The carrying handle of a pool cleaner is a hollow moulding, open below and in front, and needs a smooth inner side for the fingers, which pull up on it with 120 N. Put zero at the height of the handle's lower edge, midway between two bosses that face down at 10 mm height, 42 mm to each side, each cored for a 3.5 mm screw; from there the handle's outer wall is about 17 mm to the rear, its front lip hangs down to 19.5 mm height between 10 and 12 mm forward, and the hand opening is 141 mm wide. Toward 56 mm to each side the lip bows about 5 mm further forward. At the opening's ends the outer wall curves about 5 mm nearer, and the lip is back at about 9 mm forward and hangs down to 17.7 mm height. Sun, chlorine and wet hands are its surroundings, and we build 30,000 machines a year.

The fingers touch the underside and the front, so the liner is an angle: a floor 2.2 mm thick and a front wall 19 mm high that ends just under the handle's lip. The wall also stiffens the floor against the pull. The wall is gently bowed, and its upper corners are cut lower at the ends.

Two hollow towers rise from the floor to the bosses. Each passes 60 N straight up into the handle, so the screws only hold the liner in place. Their heads sit up inside the towers, away from the fingers.

At 140 mm the liner nearly fills the opening. It is moulded in ASA for the sun. The finger side lies in the cavity and comes out smooth, and the inside corners have a 1.2 mm radius. The fingers curl round the lower front edge, and a sharp one would bite into them under 120 N, so it has a 3 mm radius. With 1.2 mm inside, the corner is nowhere thinner than the wall above it. The radius runs on round the rounded corners and along both ends, where the floor's edge is only 2.2 mm high and ends it just short of upright.

CAD program (build123d, mm):

```python
"""Handle liner, drawn where it sits in the cleaner: x forward, y left, z up. The brief's zero is at (-169, 0, 207)."""

import math
from build123d import *

wall = 2.5
draft = 0.7
shut_off = 3.5  # the lean of faces along which one half of a mould closes on the other
cove = 1.2  # radius of the inside corners between walls
finger_r = 3  # radius of the lower edge round which the fingers curl
window_half = 71
window_z = (173, 207)
liner_screws = [(-169, 42, 217), (-169, -42, 217)]
SIDES = (-1, 1)  # right, left


def tan(degrees):
    return math.tan(math.radians(degrees))


def polar(r, degrees, centre=(0, 0)):
    return centre[0] + r * math.cos(math.radians(degrees)), centre[1] + r * math.sin(math.radians(degrees))


def outline(*corners):
    """A face from corners (x, y) or (x, y, radius)."""
    points, stretches = [Vector(*c[:2]) for c in corners], []
    for k, (corner, p) in enumerate(zip(corners, points)):
        a, b = (points[k - 1] - p).normalized(), (points[(k + 1) % len(points)] - p).normalized()
        r, half = corner[2] if len(corner) > 2 else 0, math.radians(a.get_angle(b)) / 2
        back = r / math.tan(half)
        stretches.append((p + a * back, p + (a + b).normalized() * (r / math.sin(half) - r), p + b * back) if r else (p,))
    edges = [Edge.make_three_point_arc(*s) for s in stretches if len(s) > 1]
    edges += [Edge.make_line(s[-1], t[0]) for s, t in zip(stretches, stretches[1:] + stretches[:1]) if (s[-1] - t[0]).length > 1e-6]
    return facing_up(Face(Wire(edges)))


def facing_up(face):
    return face if face.normal_at().Z > 0 else -face


def prism(face, z0, z1, angle=0):
    """The face drawn from z0 to z1, narrowing on its way by the draft angle."""
    rise = (0, 0, abs(z1 - z0))
    solid = Solid.extrude_taper(face, rise, angle) if angle else Solid.extrude(face, rise)
    return (solid if (z1 > z0) == (max(v.Z for v in solid.vertices()) > 1e-3) else solid.mirror(Plane.XY)).moved(Location((0, 0, z0)))


def block(x0, x1, y0, y1, z0, z1, r=0, angle=draft):
    """A box of that plan at z0, narrowing toward z1; with a negative angle it widens."""
    (x0, x1), (y0, y1) = sorted((x0, x1)), sorted((y0, y1))
    if angle < 0:
        g = abs(z1 - z0) * tan(-angle)
        return block(x0 - g, x1 + g, y0 - g, y1 + g, z1, z0, r and r + g, -angle)
    return prism(outline((x0, y0, r), (x1, y0, r), (x1, y1, r), (x0, y1, r)), z0, z1, angle)


def cone(at, d, z0, z1, angle=draft):
    """A round boss or pin of diameter d at z0, narrowing toward z1; with a negative angle it widens."""
    plane, h = Plane((*at[:2], z0), x_dir=(1, 0, 0), z_dir=(0, 0, z1 - z0)), abs(z1 - z0)
    return Solid.make_cone(d / 2, d / 2 - h * tan(angle), h, plane) if angle else Solid.make_cylinder(d / 2, h, plane)


def rod(at, d, z0, z1):
    return cone(at, d, z0, z1, 0)


def level_edges(part, z):
    """The edges of the level faces at that height."""
    return part.faces().filter_by(Plane.XY).filter_by_position(Axis.Z, z - 0.01, z + 0.01).edges()


def is_nook(part, edge):
    """Whether the edge is an inside corner: three of the four ways across it lead into the piece."""
    across_it = Plane(edge @ 0.5, x_dir=(edge % 0.5).cross(Vector(0, 0, 1)), z_dir=edge % 0.5)
    return sum(part.is_inside(across_it.from_local_coords(polar(0.4, a))) for a in (45, 135, 225, 315)) > 2


def pillar(at, foot, top):
    """A hollow screw tower with a flat top: its outside, and what is cored from below."""
    return cone(at, 12.4, top, foot, -draft), cone(at, 8, top - wall, foot - 12, -draft).fuse(rod(at, 3.9, top - wall - 1, top + 1))


def liner_plan(inset):
    half, front = window_half - 0.7 - inset, -157.6 - inset
    return outline((-179.4 - 4 * inset, -half), (-184.8 - 4 * inset, -22, 150), (-184.8 - 4 * inset, 22, 150), (-179.4 - 4 * inset, half), (front + 6, half, 11 - inset), (front, 20, 150), (front, -20, 150), (front + 6, -half, 11 - inset))


def liner_opening():
    return block(-220, -165.7, -80, 80, window_z[1] + 2.2, 260, angle=-shut_off)


z = window_z[1]
# The outside, its lower edge rounded along the front and both ends, but not at the rear
outside = prism(liner_plan(0), z + 19, z, 1)
sole = outside.faces().sort_by(Axis.Z)[0]
outside = outside.fillet(finger_r, [e for e in sole.edges() if (e @ 0.5).X > -175])
with BuildPart() as liner:
    # The inside is shaped in a larger block, which is then trimmed to the outside
    add(block(-190, -151, -75, 75, z - 1, z + 19.5, angle=0))
    add(prism(liner_plan(2.2), z + 20, z + 2.2, 1), mode=Mode.SUBTRACT)
    add([liner_opening(), *(block(-170, -150, s * 66, s * 80, z + 17.3, z + 25, angle=0) for s in SIDES)], mode=Mode.SUBTRACT)
    for p in liner_screws:
        tower, bore = pillar(p, z + 1, p[2])
        add(tower)
        add(bore, mode=Mode.SUBTRACT)
    fillet([e for e in level_edges(liner, z + 2.2) if is_nook(liner.part, e)], cove)
    add(outside, mode=Mode.INTERSECT)

result = liner.part
```
